The steel floor of an outdoor robot is full of windows to save mass. This part closes them from below and takes the scrapes. x runs across and y along from the robot's middle.

- Floor's underside: 120 mm above the ground up to y ±280, then straight up to 145 at y ±425.4.
- Keels stand down at both sides, with inner faces at x ±156.8.
- M5 nuts in the floor: x ±148 at y ±90 and ±258; on each slope x 0 and ±148, 125 mm up from the bend.
- Four M6 bolts with 14.2 mm flanges, at x ±112, y ±398, must go in and out from below with this part in place.
- Windows: the largest are 176 × 104 mm, centred at x 0, y ±64; four of 31 × 104 are centred at x ±123.5, y ±64; two of 278 × 59 at x 0, y ±175.5; two of 278 × 46 at x 0, y ±244; on each slope two of 132 × 118 at x ±73, 71 mm up from the bend.
- Worst load: half the loaded robot, 858 N, on one stone.
- It is bedded on sealant, but water that gets inside must run out.
- Nothing lower than 110 mm above the ground; low mass; 30 a year.

The floor has two shallow bends, so the plate has the same two and lies flat everywhere on its sealant. I take 3.2 mm 5052 aluminium: the plate weighs 2.2 kg, where steel would weigh 6.6 and undo all that the windows save. With 858 N on a 20 mm wide stone in the middle of the largest window, I estimate about 135 MPa, against a yield near 190; a loading test should confirm it.

It is 312.6 mm wide, 0.5 mm short of each keel, and ends at y ±418. Its underside is 116.8 mm above the ground.

The M5 screws have 6 mm holes. Below the four M6 bolts are 16 mm holes, which pass their flanges and are shut with rubber plugs. Each window has a 6 mm drain of its own, because without one it holds a puddle as deep as the floor's sheet. Four lie at x ±124, y ±100, inside the small windows; with these alone, the other ten windows would stay wet, up to 3.2 mm deep. Those ten have theirs near the edge, away from the worst bending: at x 70, y ±100, ±195 and ±257, and on each slope at x ±70, 18 mm up from the bend. The lower edges are broken 0.4 mm for the mechanic's hands, and powder coat protects the face that scrapes.

The part in CadQuery (millimetres):

```python
"""Belly plate."""

import math
import cadquery as cq

SHEET = 3.2
BEND_R = 4
EDGE_BREAK = 0.4  # at 45 degrees, on the cut edges that a hand meets
TUB_HALF = 160
FLOOR_Z, FLOOR_END, RAMP_TOP = 120, 280, 145
TUB_IN = TUB_HALF - SHEET
BELLY_END, BELLY_GAP, BELLY_HOLE, BELLY_SCREW_X, BELLY_SCREW_Y, BELLY_SCREW_UP = 418, 0.5, 6, 148, (90, 258), 125
DRAIN_D, DRAINS, BELLY_PLUG = 6, (124, 100), (16, 21)  # hole and flange of a blind grommet
DRAIN_X, DRAIN_Y, DRAIN_UP = 70, (100, 195, 257), 18  # drains of the ten larger windows: across, along the floor, and up the ramp
LEDGE_BOLT = (112, 398)
PROFILE = 38.1
LENGTH = 927
TUB_END = LENGTH / 2 - PROFILE
BOTH = (1, -1)
FLOOR = cq.Plane((0, 0, FLOOR_Z), (1, 0, 0), (0, 0, 1))
RAMPS = [cq.Plane((0, e * FLOOR_END, FLOOR_Z), (e, 0, 0), (0, e * (FLOOR_Z - RAMP_TOP), TUB_END - FLOOR_END)) for e in BOTH]


def mirrored(half):
    """A run of points from y > 0, completed about the middle."""
    return [(-a, b) for a, b in reversed(half)] + half


slope = math.atan2(RAMP_TOP - FLOOR_Z, TUB_END - FLOOR_END)
end_z = FLOOR_Z + (BELLY_END - FLOOR_END) * math.tan(slope)
top = mirrored([(FLOOR_END, FLOOR_Z), (BELLY_END, end_z)])
bottom = mirrored([(FLOOR_END + SHEET * math.tan(slope / 2), FLOOR_Z - SHEET),
                   (BELLY_END + SHEET * math.sin(slope), end_z - SHEET * math.cos(slope))])

belly = cq.Workplane("YZ").polyline(top + bottom[::-1]).close().extrude(TUB_IN - BELLY_GAP, both=True)
belly = belly.edges("|X").filter(lambda e: abs(e.Center().z - FLOOR_Z) < 0.01).fillet(BEND_R)
belly = belly.edges("|X and <Z").fillet(BEND_R + SHEET)

# round its underside
belly = (
    belly.faces().filter(lambda f: f.normalAt().z < -0.9)
    .edges().filter(lambda e: abs(e.Center().x) > 1 or abs(e.Center().y) > BELLY_END)
    .chamfer(EDGE_BREAK)
)

# screws and drains of the floor
belly = (
    belly.copyWorkplane(cq.Workplane(FLOOR))
    .pushPoints([(s * BELLY_SCREW_X, e * y) for y in BELLY_SCREW_Y for s in BOTH for e in BOTH])
    .hole(BELLY_HOLE, 3 * SHEET)
    .copyWorkplane(cq.Workplane(FLOOR))
    .rarray(2 * DRAINS[0], 2 * DRAINS[1], 2, 2)
    .hole(DRAIN_D, 3 * SHEET)
    .copyWorkplane(cq.Workplane(FLOOR))
    .pushPoints([(DRAIN_X, e * y) for y in DRAIN_Y for e in BOTH])
    .hole(DRAIN_D, 3 * SHEET)
)

# screws, plugs and drains of the ramps
for ramp in RAMPS:
    plug_up = (LEDGE_BOLT[1] - FLOOR_END) / ramp.zDir.z  # under the ledge bolts
    belly = (
        belly.copyWorkplane(cq.Workplane(ramp))
        .pushPoints([(k * BELLY_SCREW_X, BELLY_SCREW_UP) for k in (-1, 0, 1)])
        .hole(BELLY_HOLE, 3 * SHEET)
        .copyWorkplane(cq.Workplane(ramp))
        .pushPoints([(s * LEDGE_BOLT[0], plug_up) for s in BOTH])
        .hole(BELLY_PLUG[0], 3 * SHEET)
        .copyWorkplane(cq.Workplane(ramp))
        .pushPoints([(s * DRAIN_X, DRAIN_UP) for s in BOTH])
        .hole(DRAIN_D, 3 * SHEET)
    )

result = belly
```
